- Holds a servo motor upright over the ball screw that lifts a laser cutting head.
- Datum: the motor's axis and its mounting face.
- Motor: 60 mm square, pilot 50 mm, four M4 screws on a 70 mm circle; 1.8 kg, 145 mm tall; 1.27 N m, and 3.8 N m at peak.
- A carriage plate 19 mm thick stands 32 mm behind the axis. M6 screws come through it 34 mm to each side, and 5 mm dowels stand out of it 16 mm to each side, all 8 mm below the datum face.
- A coupling of 32 mm diameter ends 17 mm below the face. The moving slide's guide blocks rise to 17.3 mm below it.
- The bars under the guide rails leave 45.5 mm to each side of the axis.
- The carriage accelerates at 1 g. 60 a year.

The motor must stay in line with the screw, so bore and dowel holes are machined in one part: a block milled from 6061-T6 plate.

It is 84 mm wide, which leaves 3.5 mm to each rail's bar, and 16 mm thick, which stays 1 mm above the coupling and 1.3 mm above the guide blocks at their highest. From the carriage plate it reaches 64 mm, so the 50 mm bore has 7 mm of metal in front and behind.

The M6 threads enter the back edge, at mid-thickness. The screws grip about 11 mm there and stay clear of the motor's M4 threads. The dowels slip into reamed holes, so the block can come off and return to the same place.

The load is slight: 1.8 kg at 1 g, about 70 mm up, is 1.2 N m. The motor's torque, 3.8 N m at peak, turns the block about the motor's axis; the M6 screws, 68 mm apart, take it with 56 N each. A 0.5 mm chamfer leads the motor's pilot in.

The part in CadQuery (millimetres):

```python
"""Motor mount. z counts from the floor under the machine: the motor's mounting face lies at z = 1362, its axis at x = y = 0, and the carriage plate toward -y."""

import math
import cadquery as cq

PITCH = {3: 0.5, 4: 0.7, 5: 0.8, 6: 1, 8: 1.25, 10: 1.5, 16: 2}
TAP_DRILL = {3: 2.5, 4: 3.3, 5: 4.2, 6: 5, 8: 6.8, 10: 8.5, 16: 14}
SLIPS = 0.02

PLATE = 19.05
PILOT = 50
CIRCLE = 70
MOTOR_FLANGE = 8
SCREW_OFF = 32
Z_MOTOR_Z = 1362
THICK = 16


def tap(body, plane, spots, d, length, grip):
    """Tapped holes: blind, with the tap drill's run-on. The screws' heads bear at the grip's height over the plane."""
    depth = length + 2 * PITCH[d] - grip
    return (
        body.copyWorkplane(plane)
        .pushPoints(spots)
        .hole(d, depth)
        .copyWorkplane(plane)
        .pushPoints(spots)
        .hole(TAP_DRILL[d], depth + 3 * PITCH[d])
    )


top = cq.Workplane("XY", origin=(0, 0, Z_MOTOR_Z))
back = cq.Workplane("XZ", origin=(0, -SCREW_OFF, Z_MOTOR_Z - THICK / 2))

mount = (
    cq.Workplane("XY", origin=(0, 0, Z_MOTOR_Z - THICK))
    .box(2 * 42, 2 * SCREW_OFF, THICK, centered=(True, True, False))
    .edges("|Z")
    .fillet(2)
    .copyWorkplane(top)
    .hole(PILOT)
    .faces(">Z")
    .edges(cq.selectors.RadiusNthSelector(-1))
    .chamfer(0.5)
)

# screws from the carriage plate, and the motor's screws
half = CIRCLE / math.sqrt(8)
mount = tap(mount, back, [(-34, 0), (34, 0)], 6, 30, PLATE)
mount = tap(mount, top, [(x, y) for x in (-half, half) for y in (-half, half)], 4, 16, MOTOR_FLANGE)

# dowel holes on the side that slips
mount = mount.copyWorkplane(back).pushPoints([(-16, 0), (16, 0)]).hole(5 + SLIPS, 12 / 2 + 2)

result = mount
```
